- Hangs one end of a 2.5 m levelling blade on an upright pin. The other end is held by a pin in a round hole, 1,432 mm away.
- Datum: back of the blade's face, level with the middle of the pivot block. The part must not touch that face.
- The pivot block is 53 mm high, on a 12 mm pin, turned to 11.95, whose axis is 23 mm behind the datum. The pin measures 62 mm from its head to the shoulder that its nut seats on.
- The part is welded to an upright 4 mm plate, whose front face is 35 mm behind the datum. A notch 42 mm wide in it leaves room for the block.
- One end of the blade may stand 100 mm higher than the other.
- Load: 2,300 N fore and aft at the pin's top or bottom, from a knock on the blade's mast.
- Fresh concrete. 300 a year.

With one end 100 mm up, the distance between the pins grows by 100² / (2 × 1,432) = 3.5 mm. A round hole would jam, so both ears have a slot 22.2 mm long and 12.2 wide. It gives the pin 10 mm of travel along the blade and almost none fore and aft, where play would tilt the blade.

The part is a channel, cut by laser from 4 mm S355 and bent, 61.6 mm high outside. Inside, 53.6 mm leaves the block 0.6 mm of play. Its web stands 1 mm clear of the blade.

The ears are 80 mm wide as far as the plate, where their shoulders are welded. A 41 mm nose passes on through the notch and leaves 11.9 mm of metal behind the slot. Across the slot's length 2,300 N bends that strip to about 68 MPa. The hanger is powder coated after welding, with the slots masked: 0.08 mm of powder on each flank would leave the pin only 0.09 mm to slide in.

CAD program (build123d, mm):

```python
"""Slotted hanger."""

from math import atan2, cos, pi, sin
from build123d import *

STRAP, STRAP_R = 4, 4
PIN_HOLE = 0.2
BLADE_Y = -940
BLADE_RIB = 35
SWIVEL_PIN_Y = -963
HANGER_W = 80
HANGER_H = 61.6
HANGER_EAR = 41
HANGER_NOSE = 41
HANGER_SLOT = 10
HANGER_GAP = 1


def outline(corners, plane=Plane.XY):
    """A sketch through corners (u, v) or (u, v, radius)."""
    points = [c[:2] for c in corners]
    area = sum(a[0] * b[1] - b[0] * a[1] for a, b in zip(points, points[1:] + points[:1]))
    with BuildSketch() as sketch:
        Polygon(*(points if area > 0 else points[::-1]), align=None)
        for corner in corners:
            if len(corner) > 2:
                fillet(sketch.vertices().sort_by_distance((*corner[:2], 0))[0], corner[2])
    return plane * sketch.sketch


def bent(points, t, r, plane=Plane.XY):
    """The section of a bent sheet: one face runs through the points, the metal lies to their left."""
    heads = [atan2(b[1] - a[1], b[0] - a[0]) for a, b in zip(points, points[1:])]
    near, far = [], []
    for (u, v), before, after in zip(points, heads[:1] + heads, heads + heads[-1:]):
        turn = (after - before + pi) % (2 * pi) - pi
        reach, way = t / cos(turn / 2), before + turn / 2
        radii = [(), ()] if abs(turn) < 1e-6 else [(r + t,), (r,)] if turn > 0 else [(r,), (r + t,)]
        near.append((u, v, *radii[0]))
        far.append((u - reach * sin(way), v + reach * cos(way), *radii[1]))
    return outline(near + far[::-1], plane)


slot = HANGER_SLOT

h, w, nose, shoulder = HANGER_H / 2, HANGER_W / 2, HANGER_NOSE / 2, -BLADE_RIB
half = [(w, 0), (w, shoulder), (nose, shoulder), (nose, -HANGER_EAR, 4)]
with BuildPart() as piece:
    extrude(bent([(-HANGER_EAR, -h), (-HANGER_GAP, -h), (-HANGER_GAP, h), (-HANGER_EAR, h)], STRAP, STRAP_R, Plane.YZ), w, both=True)
    extrude(outline(half + [(-c[0], *c[1:]) for c in half[::-1]]), h, both=True, mode=Mode.INTERSECT)
    with BuildSketch():
        with Locations((0, SWIVEL_PIN_Y - BLADE_Y)):
            SlotOverall(12 + PIN_HOLE + slot, 12 + PIN_HOLE) if slot else Circle(12 / 2)  # this hanger has the slot; the round hole is for the one at the blade's other end
    extrude(amount=h, both=True, mode=Mode.SUBTRACT)

result = piece.part
```
